A placement head lifts its whole row of nozzles at once by 38 mm, and this piece carries the row. With z from the raised nozzle tips, y from the row's middle and x forward from two guide blocks at y = ±90, z = 135 (four M3 each, 25 mm square), the nozzle holders seat on a plane at x = 12 at pitches of 16, 20 or 24 mm within y = ±120, each with a tongue 2.46 mm wide and 1.6 high from z = 54 to 75 and an M4 screw from behind at z = 48. A ball nut 28 mm thick has its axis at x = 15, y = 0 and pushes with up to 1,080 N on a seat at z = 165, held by M5 screws at y = ±33. Its screw, 16 mm thick, stays at its height while the row moves, and ends at z = 97. A fixed 8 mm pin at y = 45, z = 110 must limit the travel to 37 down and 1 up; 120 a year.

The piece moves four times a cycle, so weight counts. A 12 mm plate of 6061-T6, 260 x 140 mm, starts at 1.2 kg; steel would be 3.4. It is milled in two set-ups.

The three pitches give 29 stations. Each has a groove 2.5 mm wide and 2 deep, which keeps a holder upright with 0.04 mm of play. Clearance holes for the M4 screws lie below. Where stations are only 4 mm apart the holes would run together, so they become slots.

A notch 34 mm wide, open at the top, lets the ball nut sink into the plate with 3 mm on either side. That brings the push close to the plate. The nut's seat is held by two M5 threads in the top edge.

A slot 46 x 8.4 mm rides on the 8 mm pin: 46 - 8 = 38 mm of travel. The guide-block screws are counterbored.

The model, in FreeCAD:

```python
"""Slide. Here the guide blocks' front plane lies at x = 401, and the raised nozzle tips at z = 1015."""

import FreeCAD as App
import Part
from FreeCAD import Vector

X, Y, Z = Vector(1, 0, 0), Vector(0, 1, 0), Vector(0, 0, 1)
CLEAR = {2.5: 2.9, 3: 3.4, 4: 4.5, 5: 5.5, 6: 6.6, 8: 9, 10: 11}  # ISO 273, medium
SPOT = {3: 6.5, 4: 8, 5: 10, 6: 11, 8: 15, 10: 18}  # counterbores for ISO 4762 heads


def both(value, about=0):
    return about - value, about + value


def row(pitch, count, about=0):
    return tuple(about + pitch * (k - (count - 1) / 2) for k in range(count))


def grid(xs, ys, zs):
    """Every point of the given x, y and z values; each is one number or several."""
    xs, ys, zs = ((v if isinstance(v, (tuple, list)) else (v,)) for v in (xs, ys, zs))
    return [Vector(x, y, z) for x in xs for y in ys for z in zs]


RAIL_STACK = 30
MINI_STACK = 16
MINI_SCREWS = 25
BEAM_SEAT = 340
NOZZLES = 15
NOZZLE_PITCHES = (16, 20, 24)
LAST_STATION = 120
STATION_STEP = 4
STATIONS = sorted({y for pitch in NOZZLE_PITCHES for y in row(pitch, NOZZLES) if abs(y) <= LAST_STATION})
STATION_RUNS = list(zip(*[[y for y in STATIONS if y + step not in STATIONS] for step in both(STATION_STEP)]))  # first and last of those that lie one step apart
GROOVE_W = 2.5
GROOVE_DEEP = 2
CARRIAGE_X = BEAM_SEAT + RAIL_STACK
CARRIAGE_T = 15
CARRIAGE_FACE = CARRIAGE_X + CARRIAGE_T
LIFT_RANGE = (-37, 1)
LIFT_RAIL_Y = both(90)
LIFT_BLOCK_Z = 1150
LIFT_PIN = (45, 1125)
SLIDE_X, SLIDE_T, SLIDE_HALF, SLIDE_Z = CARRIAGE_FACE + MINI_STACK, 12, 130, (1040, 1180)
SLIDE_FACE = SLIDE_X + SLIDE_T
NUT_SEAT_BOLT_Y = both(33)
HOLDER_Z = (1049, 1090)
HOLDER_SCREW_Z = 1063
TONGUE_Z = (HOLDER_SCREW_Z + 6, HOLDER_Z[1])


def block(xs, ys, zs):
    """A box between two values of x, y and z."""
    return Part.makeBox(*(abs(b - a) for a, b in (xs, ys, zs)), Vector(min(xs), min(ys), min(zs)))


def drill(points, way, d, deep):
    """Holes whose mouths lie at the points and look along way. A tapped hole has its thread's major diameter."""
    return [Part.makeCylinder(d / 2, deep, p, way * -1) for p in points]


def clear(points, way, thread, deep, sunk=0):
    """Clearance holes for a screw, counterbored if its head is sunk."""
    holes = drill(points, way, CLEAR[thread], deep)
    if sunk:
        holes += drill(points, way, SPOT[thread], sunk)
    return holes


def pad(xs, ys, zs, radius):
    """A box whose edges along X are round."""
    box = block(xs, ys, zs)
    return box.makeFillet(radius, [e for e in box.Edges if e.BoundBox.XLength > 1])


def slots(points, way, along, long, wide, deep):
    """Slots with round ends, long over all."""
    reach = along * ((long - wide) / 2)
    tip = along * (long / 2)
    side = way.cross(along) * (wide / 2)
    shapes = []
    for p in points:
        a, b = p - reach - side, p + reach - side
        c, d = p + reach + side, p - reach + side
        wire = Part.Wire([
            Part.LineSegment(a, b).toShape(),
            Part.Arc(b, p + tip, c).toShape(),
            Part.LineSegment(c, d).toShape(),
            Part.Arc(d, p - tip, a).toShape(),
        ])
        shapes.append(Part.Face(wire).extrude(way * -deep))
    return shapes


def lift_block_screws(x):
    return [p for y in LIFT_RAIL_Y for p in grid(x, both(MINI_SCREWS / 2, y), both(MINI_SCREWS / 2, LIFT_BLOCK_Z))]


def make_slide():
    """Lifts the whole row. A holder goes to any station: its tongue lies in the groove there, and its screw clamps it from behind."""
    give = LIFT_RANGE[1] - LIFT_RANGE[0]
    slide = block((SLIDE_X, SLIDE_FACE), both(SLIDE_HALF), SLIDE_Z)
    cuts = slots(grid(SLIDE_FACE, STATIONS, sum(TONGUE_Z) / 2), X, Z, TONGUE_Z[1] - TONGUE_Z[0] + GROOVE_W + 1, GROOVE_W, GROOVE_DEEP)
    cuts.append(pad((SLIDE_X, SLIDE_FACE), both(17), (1106, SLIDE_Z[1] + 20), 8))  # room for the ball nut
    cuts += slots([Vector(SLIDE_FACE, LIFT_PIN[0], LIFT_PIN[1] - sum(LIFT_RANGE) / 2)], X, Z, give + 8, 8.4, SLIDE_T)
    cuts += clear([Vector(SLIDE_FACE, first, HOLDER_SCREW_Z) for first, last in STATION_RUNS if first == last], X, 4, SLIDE_T)
    for first, last in STATION_RUNS:
        if first < last:
            cuts += slots([Vector(SLIDE_FACE, (first + last) / 2, HOLDER_SCREW_Z)], X, Y, last - first + CLEAR[4], CLEAR[4], SLIDE_T)
    cuts += clear(lift_block_screws(SLIDE_FACE), X, 3, SLIDE_T, 4)
    cuts += drill(grid(SLIDE_X + SLIDE_T / 2, NUT_SEAT_BOLT_Y, SLIDE_Z[1]), Z, 5, 15)
    return slide.cut(cuts)


result = make_slide()
Part.show(result)
```
